Along the right side of a 1U rack enclosure, three guides keep a 3 mm fibre trunk close to the case, which makes 3,000 a year. Each is held by one M4 screw, the datum here, on a flat vertical face that extends at least 10 mm above it and 13 mm below, while the unit's height allows 21.8 mm each way; the face lies as little as 7.65 mm inside the rack's opening, and coating and tolerances have to come out of that too. The trunk runs front to back and carries only its own weight and a light hand pull, but its 12.4 x 7.7 mm plug is already fitted, so it must go in from the side and then stay in without a separate catch.

The plug is too big for any ring that fits this depth, so the ring has to be open, yet not let the trunk fall out. I make it of two fingers, one from below and one from above, that overlap by 1 mm in height but stand 4 mm apart along the trunk. A 3 mm trunk turned askew slips between them. Once straight, it is held.

The guide reaches 6.5 mm from the face, which leaves 1.15 mm for coat and tolerance. Inside, the trunk has 8 mm of height and, where it crosses the foot, 3.5 mm of depth.

It is 1.5 mm DC01 steel, laser cut, with the fingers bent out of the foot, then tumbled and powder coated. The finger bands are 3 mm wide, twice the sheet's thickness, so that they bend cleanly. Their free corners are rounded for the cable's jacket.

The part in OpenSCAD (millimetres):

```openscad
// Right hook. A ring for the trunk, with its screw at the origin. Its two fingers overlap, one behind the other: the trunk goes in between them only askew.

$fn = 96;

T = 1.5; // sheet; every inside bend radius is one thickness
BEND = 2 * T; // outside bend radius
RELIEF = 1; // flanges end this far short of a corner
CORNER = 1.5; // corners that hands or fibre meet
M4_CLEAR = 4.5;

// bent and coated, the rings pass the rack's opening of 450
HOOK_REACH = 6.5;
HOOK_BAND = 3;
HOOK_FINGER = 1.5;

// from its screw
HOOK_FOOT = 5;
HOOK_STAGGER = 5.5;
HOOK_LAP = 1;
HOOK_Z = [2, 16];

low = HOOK_Z[0];
high = HOOK_Z[1];
middle = (low + high) / 2;
fingers = [[HOOK_FOOT, low, 1], [HOOK_FOOT + HOOK_STAGGER, high, -1]];

eps = 0.01;

function arc(centre, r, from, to, steps = $fn / 4) = [
    for (i = [0 : steps])
        let (a = from + (to - from) * i / steps)
        centre + r * [cos(a), sin(a)]
];

module plate() {
    right = HOOK_FOOT - RELIEF;

    rotate([90, 0, 90])
        linear_extrude(T)
            hull() {
                for (p = [
                    [-5 + CORNER, -5 + CORNER],
                    [right - CORNER, -5 + CORNER],
                    [-5 + CORNER, high - CORNER]
                ])
                    translate(p) circle(CORNER);
                translate([right - CORNER, high - CORNER]) square(CORNER);
            }
}

// strip, bend and finger, seen from above
module bent_sheet(y) {
    polygon(concat(
        [[0, 0]],
        arc([BEND, y], BEND, 180, 90),
        [[HOOK_REACH + eps, y + BEND], [HOOK_REACH + eps, y + BEND - T]],
        arc([BEND, y], T, 90, 180),
        [[T, 0]]
    ));
}

// band and finger, seen from the front
module outline(z, s) {
    band = z + s * HOOK_BAND;
    tip = middle + s * HOOK_LAP / 2;
    inside = HOOK_REACH - HOOK_FINGER;
    outer = 2.5;
    r = 0.6;

    polygon(concat(
        [[-eps, z]],
        arc([HOOK_REACH - outer, z + s * outer], outer, -90 * s, 0),
        arc([HOOK_REACH - r, tip - s * r], r, 0, 90 * s),
        arc([inside + r, tip - s * r], r, 90 * s, 180 * s),
        arc([inside - r, band + s * r], r, 0, -90 * s),
        [[-eps, band]]
    ));
}

module finger(y, z, s) {
    intersection() {
        translate([0, 0, low - eps])
            linear_extrude(high - low + 2 * eps)
                bent_sheet(y);
        translate([0, y + BEND + eps, 0])
            rotate([90, 0, 0])
                linear_extrude(y + BEND + 2 * eps)
                    outline(z, s);
    }
}

difference() {
    union() {
        plate();
        for (f = fingers)
            finger(f[0], f[1], f[2]);
    }
    translate([-eps, 0, 0])
        rotate([0, 90, 0])
            cylinder(d = M4_CLEAR, h = T + 2 * eps);
}
```
